The spindle joins a reducer's output to the tool flange. Measure forward from the output face.

- Output: 60 H7 recess, 6 mm deep; twelve M5 threads, 7.5 mm deep, on a 72 mm circle from 0°; a 5 mm dowel at 15° on that circle, standing out 6 mm.
- The reducer's hollow shaft, 44 mm across, turns fast inside the output and stands out 1 mm from its face.
- A shaft seal for 100 mm runs from −0.5 to 11.5 mm. Its fixed cover, 150 mm across, ends at 12 mm.
- Tool flange: seats at 26 mm, with a 90 mm spigot 4 mm long and a 90 × 2 O-ring round it. Four M8 screws on a 136 mm circle, from 40°, reach 8 mm past its back.
- An 8 mm tube on the axis brings the tool's lead, which ends at an M8 × 1 panel socket facing outward at 165°.

A plate behind the flange leaves 176 mm across. The tool weighs 240 kg, 228 mm ahead of the output face; roll torque peaks at 335 N m. Wet outside. Two a year.

The tool's weight tilts the spindle with 2,354 N × 0.228 m = 537 N m. On the 72 mm circle that is at most 4 × 537 / (12 × 0.072) = 2.49 kN per M5 screw. The heads sit 9 mm above the output face, so a 16 mm screw engages 7 of the 7.5 mm of thread.

The shape follows two diameters. A 100 mm hub, 14 mm long, is the seal's track and passes the fixed cover with 2 mm to spare. A 164 mm rim, 12 mm thick, then carries the flange's M8 threads and, on a flat, the tool's socket. A 5 mm way leads from the socket to the hollow middle.

Spigots centre both joints: 59.97 mm at the output and a 90 mm recess for the flange, with a seat for the O-ring at its mouth. A 4 mm web holds the tube.

It is turned from 6061-T6, with the seal's track and the output spigot in one chucking so that they run true. Bare, the track is too soft: 6061-T6 has about 95 HB, where a seal's lip asks for at least 30 HRC (some 285 HB) even at low speed, and grit would groove it. So the track is hard anodised 50 µm thick, which gives it some 400 HV against the 300 HV or so of 30 HRC, and polished to Ra 0.4, with the spigot, the recess and the threads masked. Half of the layer grows outward, so the track is turned 0.05 mm under its diameter first; the model shows the finished 100 mm.

The part in CadQuery (millimetres):

```python
"""Spindle. It seats on the reducer's output at z = 0, with a spigot in the output's recess."""

import math
import cadquery as cq

PITCH = {3: 0.5, 4: 0.7, 5: 0.8, 6: 1, 8: 1.25, 10: 1.5, 12: 1.75, 16: 2}
CLEAR = {3: 3.4, 4: 4.5, 5: 5.5, 6: 6.6, 8: 9, 10: 11}
LEAD_IN = 0.5
SLIP = 0.06  # half of it comes off the output spigot's diameter
DOWEL_PLAY = 0.1
FACE_SEAT_W = 2.7
FACE_SEAT_H = 1.5
LINER_D = 8
SEAL_D = 100  # the seal's track as finished: hard anodised 0.05 thick, then polished to Ra 0.4
SPINDLE_D, SPINDLE_HUB_L, SPINDLE_L, SPINDLE_BORE, SPINDLE_SEAT, SPINDLE_WEB = 164, 14, 26, 50, 9, (2, 6)
SPINDLE_DOWEL, SPINDLE_DOWEL_ANGLE = (5, 12), 15
TOOL_PORT, TOOL_PORT_ANGLE, TOOL_PORT_Z, TOOL_PORT_FLAT, TOOL_WAY_D = (8, 1, 7), 165, 20, 81.5, 5  # the tool's socket, behind the flange
FLANGE_SPIGOT_D, FLANGE_SPIGOT_L = 90, 4
FLANGE_INNER_PCD = 136
FLANGE_SCREW_ANGLE = 40


def polar(r, angle, centre=(0, 0)):
    return centre[0] + r * math.cos(math.radians(angle)), centre[1] + r * math.sin(math.radians(angle))


def drilled_depth(d, depth, pitch=None):
    return depth + 2 * (pitch or PITCH[d])


def port(body, d, pitch, depth):
    """A blind fine thread at the workplane's origin."""
    return body.moveTo(0, 0).hole(d, depth).moveTo(0, 0).hole(d - pitch, drilled_depth(d, depth, pitch))


def turned(*steps):
    """Revolves a half section, given as corners (diameter, z) or (diameter, z, chamfer), about z."""
    corners = [(s[0] / 2, s[1]) for s in steps]
    section = cq.Sketch().polygon(corners + corners[:1])
    for d, z, size in [s for s in steps if len(s) == 3]:
        section.reset().vertices(cq.selectors.NearestToPointSelector((d / 2, z, 0))).chamfer(size)
    return cq.Workplane("XZ").placeSketch(section.reset()).revolve(360, (0, 0, 0), (0, 1, 0))


def face_seat(d, z, way):
    """The corners of an O-ring's seat round a spigot of diameter d, from the face at z into the bore."""
    return [(d + 2 * FACE_SEAT_W, z), (d + 2 * FACE_SEAT_W, z + way * FACE_SEAT_H)]


REDUCER_PILOT = (60, 6)  # H7 recess in the output face, and its depth
REDUCER_OPCD = 72  # output bolt circle
REDUCER_ON = 12  # output threads
TOOL_SOCKET = cq.Plane(
    origin=(*polar(TOOL_PORT_FLAT, TOOL_PORT_ANGLE), TOOL_PORT_Z),
    xDir=(0, 0, -1),
    normal=(*polar(1, TOOL_PORT_ANGLE), 0),
)
SPINDLE_DOWEL_AT = polar(REDUCER_OPCD / 2, SPINDLE_DOWEL_ANGLE)

floor, pilot, tip = SPINDLE_L - FLANGE_SPIGOT_L - 0.5, REDUCER_PILOT[0] - SLIP / 2, 0.5 - REDUCER_PILOT[1]
spindle = turned(
    (0, SPINDLE_WEB[0]), (SPINDLE_BORE, SPINDLE_WEB[0]), (SPINDLE_BORE, tip), (pilot, tip, LEAD_IN), (pilot, 0),
    (SEAL_D, 0, 0.8), (SEAL_D, SPINDLE_HUB_L), (SPINDLE_D, SPINDLE_HUB_L, 1), (SPINDLE_D, SPINDLE_L, LEAD_IN),
    *face_seat(FLANGE_SPIGOT_D, SPINDLE_L, -1), (FLANGE_SPIGOT_D, SPINDLE_L - FACE_SEAT_H, 0.3),
    (FLANGE_SPIGOT_D, floor), (SPINDLE_BORE, floor), (SPINDLE_BORE, SPINDLE_WEB[1]), (0, SPINDLE_WEB[1]),
)
spindle = (
    spindle.copyWorkplane(cq.Workplane("XY", origin=(0, 0, SPINDLE_L)))
    .moveTo(0, 0)
    .hole(LINER_D + DOWEL_PLAY)
    .polarArray(REDUCER_OPCD / 2, 0, 360, REDUCER_ON)
    .cboreHole(CLEAR[5], 9.5, SPINDLE_L - SPINDLE_SEAT)
    .polarArray(FLANGE_INNER_PCD / 2, FLANGE_SCREW_ANGLE, 360, 4)
    .hole(8)  # M8
)
spindle = (
    spindle.copyWorkplane(cq.Workplane("XY"))
    .pushPoints([SPINDLE_DOWEL_AT])
    .circle((SPINDLE_DOWEL[0] + DOWEL_PLAY) / 2)
    .cutBlind(SPINDLE_DOWEL[1] / 2 + 1)
)
spindle = (
    spindle.copyWorkplane(cq.Workplane(TOOL_SOCKET))
    .moveTo(0, 0)
    .rect(SPINDLE_L, SPINDLE_BORE)
    .cutBlind(2)  # the socket's flat
)
spindle = port(spindle, *TOOL_PORT)
spindle = spindle.moveTo(0, 0).hole(TOOL_WAY_D, TOOL_PORT_FLAT - SPINDLE_BORE / 2 + 1)

result = spindle
```
